This is the body of a small servo motor: it joins a front flange to a rear shield 59.5 mm apart and holds and cools the stator, a steel ring 50.08 mm across and 25.2 mm long whose rear face stands 44.2 mm behind the front end. Flange and shield enter it with 49.96 mm spigots 4.5 mm long, each with a 1.5 mm O-ring in a groove 47.7 mm across, 1.2 to 3.2 mm from the spigot's root, and with a 2.5 mm dowel that projects 4 mm at radius 28.5 mm and 300° (all angles count anticlockwise from the right, seen from the rear), and four M3 screws run from one to the other on a 57 mm circle at 60°, 150°, 240° and 330°; four M5 screw heads, 8.5 mm across, stand beside the body on a 63 mm circle on the diagonals, and the stator's circuit board, 51.2 to 52.8 mm back, has a 2.7 mm round notch at radius 24 mm and 108° by which it must be clocked. It takes 1.97 N m and 33 W from the stator among dust and splashes, may be 65 mm wide, and 20,000 are needed a year.

Nearly everything here runs the full length, so the body is an extruded profile in 6063-T6, sawn, bored and powder-coated outside. The 3.4 mm screw holes come with the profile; drilled, they would be 17.5 diameters deep.

The outline is a 58 mm square with its corners relieved at R5.5. That clears the M5 heads by 0.2 mm and leaves 2.0 mm of wall over the stator.

The core is extruded at 48 mm and bored to 50 mm at both ends. What remains between is the shoulder, 44.2 mm back, that the stator is pushed against. The stator is 0.08 mm larger than its seat: heated to 180 °C, the housing opens by 0.18 mm and then shrinks tight, which holds the torque and passes the heat.

An extruded rib, 2.4 mm round, enters the board's notch. Its nose slopes over 2.5 mm to find it. Dowel holes are 2.6 mm, since the spigots do the centring.

CAD program (CadQuery, mm):

```python
"""Housing."""

import math
import cadquery as cq

FRAME = 58
DRILL_POINT = 140
FLANGE_T = 7
TIE_CIRCLE, TIE_ANGLE = 57, 60
TIE_CLEAR_D = 3.4
SPIGOT_L = 4.5
DOWEL_D = 2.5
DOWEL_ANGLE = 300
DOWEL_HOLE = 4
DOWEL_SLIP_D = DOWEL_D + 0.1
HOUSING_L = 59.5
HOUSING_FLAT, HOUSING_RELIEF_R, EDGE_R = 35, 5.5, 1
HOUSING_CORE_D, STATOR_SEAT_D = 48, 50  # as extruded, and bored
KEY_D = 2.4
KEY_ANGLE = 108
KEY_NOSE = 2.5
SHEET, SHEETS = 0.35, 72
STACK_AT, STACK = 26, SHEETS * SHEET


def polar(r, angle):
    return r * math.cos(math.radians(angle)), r * math.sin(math.radians(angle))


def slope(length, angle):
    return length * math.tan(math.radians(angle))


TIE_PLACES = [polar(TIE_CIRCLE / 2, TIE_ANGLE + 90 * k) for k in range(4)]
DOWEL_PLACE = polar(TIE_CIRCLE / 2, DOWEL_ANGLE)
KEY_PLACE = polar(HOUSING_CORE_D / 2, KEY_ANGLE)


def half_section(*points):
    """A section through (diameter, z) points, to revolve about Z."""
    return cq.Workplane("XZ").polyline([(d / 2, z) for d, z in points]).close()


def cross(length, width, flat, relief_r, edge_r=EDGE_R):
    """The body's outline: a square with its four corners relieved."""
    return (
        cq.Workplane("XY")
        .box(width, flat, length, centered=(True, True, False))
        .union(cq.Workplane("XY").box(flat, width, length, centered=(True, True, False)))
        .edges("|Z")
        .edges(cq.selectors.BoxSelector((-flat / 2 - 1, -flat / 2 - 1, -1), (flat / 2 + 1, flat / 2 + 1, length + 1)))
        .fillet(relief_r)
        .edges("|Z and (<X or >X or <Y or >Y)")
        .fillet(edge_r)
    )


def drilled_hole(d, depth):
    return half_section(
        (0, 0), (d, 0), (d, -depth), (0, -depth - slope(d / 2, 90 - DRILL_POINT / 2))
    ).revolve(360, (0, 0, 0), (0, 1, 0))


STATOR_STOP = STACK_AT + STACK - FLANGE_T  # the shoulder that the stator is pushed against
REAR_SEAT_AT = HOUSING_L - SPIGOT_L - 0.2
KEY_CLEAR_D = HOUSING_CORE_D - KEY_D - 0.2

mouth = STATOR_SEAT_D + 2 * slope(1, 20)
bore = half_section(
    (0, 0), (mouth, 0), (STATOR_SEAT_D, 1), (STATOR_SEAT_D, STATOR_STOP), (HOUSING_CORE_D - 0.2, STATOR_STOP),
    (KEY_CLEAR_D, STATOR_STOP + KEY_NOSE), (KEY_CLEAR_D, REAR_SEAT_AT), (STATOR_SEAT_D, REAR_SEAT_AT),
    (STATOR_SEAT_D, HOUSING_L - 1), (mouth, HOUSING_L), (0, HOUSING_L),
).revolve(360, (0, 0, 0), (0, 1, 0))
dowel_hole = drilled_hole(DOWEL_SLIP_D, DOWEL_HOLE + 1)

housing = (
    cross(HOUSING_L, FRAME, HOUSING_FLAT, HOUSING_RELIEF_R)
    .cut(cq.Workplane("XY").circle(HOUSING_CORE_D / 2).extrude(HOUSING_L))
    .union(cq.Workplane("XY").center(*KEY_PLACE).circle(KEY_D / 2).extrude(HOUSING_L))
    .cut(cq.Workplane("XY").pushPoints(TIE_PLACES).circle(TIE_CLEAR_D / 2).extrude(HOUSING_L))
    .cut(bore)
    .cut(dowel_hole.rotate((0, 0, 0), (1, 0, 0), 180).translate((*DOWEL_PLACE, 0)))
    .cut(dowel_hole.translate((*DOWEL_PLACE, HOUSING_L)))
)

result = housing
```
